Two M3 bolts cross the end of each arm's root tube, right through the space where the power leads run. We need a guide that keeps the leads off them.

The tube's bore is 36 mm. Measured from the guide's inner end, the bolts stand upright on the centre line at 7 and 21 mm, and the tube ends at 32 mm. Two leads of 5.3 mm and one of 3 mm pass through, and slide about 32 mm each time the arm folds. They arrive ready made, with 9 mm lugs at one end and an 11 x 15 mm plug at the other. A flat comb, 2 mm thick with a tang 20 mm wide, must be held upright at the inner end, reaching in 4 mm.

It is damp in there, and warm from the leads. We need 800 a year.

The leads must slide past the bolts without touching them, and since they arrive with lugs and plug already on, they are best laid in from the side. So I draw a 35.6 mm plug, 28 mm long, with a 7 mm web down the middle. The bolts run inside the web in 3.8 mm holes, which leaves 1.6 mm of plastic on each side.

The leads lie in a D-shaped way on either side. Each way is open to the rim by a 5.6 mm slit, so a 5.3 mm lead is laid in from the side, and the tube then closes the slit. Corners are rounded by 3 mm and the mouths chamfered by 0.8 mm, since the leads rub there at every fold. A slot of 2.4 x 20.4 mm, 4 mm deep, takes the comb's tang.

PA12 is tough and slides well. Printing from powder gives crossing holes, slits and slot in one step, and 800 small pieces don't justify a mould.

The part in build123d (millimetres):

```python
"""Lead guide, drawn standing on its inner end: z runs out along the tube, and y is upright. It lies in the root tube's end: its web covers the two bolts, and the leads slide past on either side. They are laid in through its slits, so that neither lugs nor plug pass a hole."""

from build123d import *

CLEAR = {3: 3.4, 4: 4.5, 5: 5.5, 6: 6.6, 8: 8.4, 10: 10.5}
TUBE_BORE = 36
GUIDE_L = 28
GUIDE_WEB = 7
FOLD_X = 362
ROOT_BOLTS = (-59, -45)
COMB_T = 2
COMB_TANG = (4, 20)
GUIDE_SLIT = 5.6
UP = (0, 0, 1)
ASTERN = (0, 1, 0)
BASE = (Align.CENTER, Align.CENTER, Align.MIN)
HANG = (Align.CENTER, Align.CENTER, Align.MAX)


def at(x, y, z, way=UP):
    """A place whose z axis points along way."""
    return Location(Plane((x, y, z), x_dir=(0, 1, 0) if abs(way[0]) > 0.99 else Vector(0, 1, 0).cross(Vector(way)) if way[0] else (1, 0, 0), z_dir=way))


def bore(places, d, depth):
    """Holes that go in from each place, against its z axis."""
    with Locations(*places):
        Cylinder(d / 2, depth, align=HANG, mode=Mode.SUBTRACT)


GUIDE_X = FOLD_X + (sum(ROOT_BOLTS) - GUIDE_L) / 2

with BuildPart() as part:
    with BuildSketch() as sketch:
        Circle(TUBE_BORE / 2 - 1.7)
        Rectangle(GUIDE_WEB, TUBE_BORE, mode=Mode.SUBTRACT)
        fillet(sketch.vertices(), 3)
    ways = extrude(amount=GUIDE_L, mode=Mode.PRIVATE)
    Cylinder(TUBE_BORE / 2 - 0.2, GUIDE_L, align=BASE)
    add(ways, mode=Mode.SUBTRACT)
    chamfer([e for face in part.faces().filter_by(Plane.XY) for wire in face.inner_wires() for e in wire.edges()], 0.8)
    with GridLocations(TUBE_BORE, 0, 2, 1):
        Box(10, GUIDE_SLIT, GUIDE_L, align=BASE, mode=Mode.SUBTRACT)
    bore([at(0, TUBE_BORE / 2, FOLD_X + x - GUIDE_X, ASTERN) for x in ROOT_BOLTS], CLEAR[3] + 0.4, TUBE_BORE)
    Box(COMB_T + 0.4, COMB_TANG[1] + 0.4, COMB_TANG[0], align=BASE, mode=Mode.SUBTRACT)  # takes the comb's tang

result = part.part
```
